Seal a small cable hood to the flat top of a motor casing, IP65, with metal up to 112 °C. One per motor, 20,000 a year.

Datum: midway between the hood's two screws; x toward the shaft, y across.

- **Casing:** flat, with a plug window 5 mm along x and 12 mm along y, centred at x 1.6.
- **Hood sole:** a rim 1.4 mm wide, x from -4 to 12, y ±12.9. Both front corners are cut off, 8 mm along x and 6.7 mm along y.
- **Screws:** at (0, ±10.4). Round each stands a foot of the hood, 4.6 mm wide and running out to the side. The feet rest on the casing and hold the sole 0.8 mm above it. The sole also runs round the inside of each foot, out to 3.9 mm from the screw's centre, so it presses on rubber all the way round the plug.
- **Service:** the hood comes off whenever the lead is changed.

The joint is flat and the feet fix its gap, so a sheet gasket is enough; a moulded seal would need a groove and a mould. Fluorocarbon rubber stands 112 °C. It is cut from 1 mm sheet with a steel-rule die, and the 0.8 mm gap squeezes it by a fifth however hard the screws are tightened.

The outline stays 0.1 mm inside the hood's sole. The window matches the one in the casing. Round the screws the gasket has open bays instead of holes, 4.8 mm wide, so the feet pass with 0.1 mm to spare on each side. The screws then stand outside the seal, and water that creeps down their threads does not reach the plug.

From the window outward, the rubber is narrowest toward a bay, 2.1 mm; behind the window it is 3 mm wide.

The part in CadQuery (millimetres):

```python
"""Feedback gasket."""

from math import radians, tan
import cadquery as cq

WINDOW_R = 2
FEEDBACK_WINDOW = (12, 5)
FEEDBACK_WINDOW_X = -117.4
GASKET_T = 1
FEEDBACK_HOOD_X = -119
FEEDBACK_SCREW_Y = 10.4
FEEDBACK_PLAN, FEEDBACK_CORNER = (-4, 12, 12.9), 8
FEEDBACK_ANGLE = -50


def feedback_plan(inset=0):
    rear, front, side = FEEDBACK_PLAN[0] + inset, FEEDBACK_PLAN[1] - inset, FEEDBACK_PLAN[2] - inset
    along = FEEDBACK_CORNER - 0.6 * inset
    across = along / tan(radians(-FEEDBACK_ANGLE))
    half = [(rear, -side), (front - along, -side), (front, across - side)]
    return half + [(x, -y) for x, y in reversed(half)]


def scallops(screw_y, radius):
    """Two bays that open to the sides, round the screws."""
    return (
        cq.Workplane("XY")
        .pushPoints([(0, screw_y + 4), (0, -screw_y - 4)])
        .slot2D(8 + 2 * radius, 2 * radius, 90)
        .extrude(GASKET_T)
    )


screw_y = FEEDBACK_SCREW_Y
window_x = FEEDBACK_WINDOW_X - FEEDBACK_HOOD_X
width, length = FEEDBACK_WINDOW

window = (
    cq.Workplane("XY")
    .center(window_x, 0)
    .rect(length, width)
    .extrude(GASKET_T)
    .edges("|Z")
    .fillet(WINDOW_R)
)

result = (
    cq.Workplane("XY")
    .polyline(feedback_plan(0.1))
    .close()
    .extrude(GASKET_T)
    .edges("|Z")
    .fillet(1)
    .cut(scallops(screw_y, 2.4))
    .cut(window)
)
```
